A quarter turn by one gloved hand should pull an incubator's glass door into its gasket. You design the piece that is turned. Heights count from the pane's outer face, radii from the latch's axis.

A fixed spindle, 7.9 mm thick, ends at a height of 5.9. A slip disc 0.5 mm thick lies on the glass. Under a 15 mm retaining washer on the spindle's end, a shim and spring washer need 0.9 mm. A fixed 7.8 mm peg of glass-filled nylon at radius 22 rises to 2.3 and must stop the turn at both ends.

Open, the catching end points down, with the peg to the right. It turns clockwise to a keeper on the left. The keeper's lip starts at radius 56 and its post at 67. The lip's underside is at a height of 5 once the door is in, with a ramp leading up to it. The gasket pulls on the catch with about 22 N, an estimate.

The outer door's lining is at a height of 22. Allow for 1 N m, warmth and ethanol. We'll order 2,000 a year.

Turning, stopping and catching all go into one moulding of glass-filled nylon, which slides on the keeper without grease.

The base is a 68 mm disc, 4.5 mm thick, which fills the height between slip disc and keeper lip. From it a tongue 16 mm wide reaches to a radius of 63: 7 mm under the lip and 4 mm short of the post. With 22 N at radius 59.5, it bends at the disc's edge with 22 x 25.5 / 54 = 10 MPa.

A groove in the underside, 9 mm wide and 2.3 mm deep, gives the peg its quarter turn. At 1 N m the peg presses on the groove's end with 1000 / 22 = 45 N. The round peg meets the flat end on a strip only about 0.4 mm wide, so the pressure there is some 45 / (0.4 x 1.8) = 63 MPa. That may leave a slight dent, but the disc behind the end is solid.

A 62 mm finger bar lies in line with the tongue, so it shows whether the door is latched. It arches up to a collar in the middle, whose 16 mm well takes the washers and the screw. The collar's top is at a height of 17, 5 mm clear of the outer door. Outer walls have 2° of draft.

CAD program (build123d, mm):

```python
"""Latch knob. z out of the glass's outer face; the tongue points to +x."""

from build123d import *

LATCH_D = 68
KNOB_GAP, KNOB_T, TONGUE, TONGUE_W = 0.5, 4.5, 63, 16
SPINDLE = 8
PEG_R = 22
LOW = (Align.CENTER, Align.CENTER, Align.MIN)
CUT = Mode.SUBTRACT

with BuildPart() as knob:
    with BuildSketch(Plane.XY.offset(KNOB_GAP)) as disc:
        Circle(LATCH_D / 2)
        Rectangle(TONGUE, TONGUE_W, align=(Align.MIN, Align.CENTER))
        fillet(disc.vertices(), 5)
    extrude(amount=KNOB_T, taper=2)
    with BuildSketch(Plane.XY.offset(KNOB_GAP + KNOB_T)):  # arched finger bar
        SlotOverall(LATCH_D - 6, 4)
        Circle(11)
    extrude(amount=12, taper=2)
    with BuildSketch(Plane.XZ):
        with Locations((0, KNOB_GAP + KNOB_T)):
            Rectangle(LATCH_D, LATCH_D, align=(Align.CENTER, Align.MIN))
        with Locations((0, -40)):
            Circle(55, mode=CUT)
    extrude(amount=3, both=True, mode=CUT)
    with Locations((0, 0, KNOB_GAP + KNOB_T)):  # well for spring and screw
        Cone(8, 8.3, 12, align=LOW, mode=CUT)
    with Locations((0, 0, KNOB_GAP)):
        Cone(SPINDLE / 2 + 0.15, SPINDLE / 2 + 0.1, KNOB_T, align=LOW, mode=CUT)
    with BuildSketch(Plane.XY.offset(KNOB_GAP)):  # a quarter turn of groove for the fixed peg
        Circle(PEG_R + 4.5)
        Circle(PEG_R - 4.5, mode=CUT)
        with Locations((SPINDLE / 2, -SPINDLE / 2)):
            Rectangle(LATCH_D, LATCH_D, align=(Align.MAX, Align.MIN), mode=Mode.INTERSECT)
    extrude(amount=2.3, taper=2, mode=CUT)

result = knob.part
```
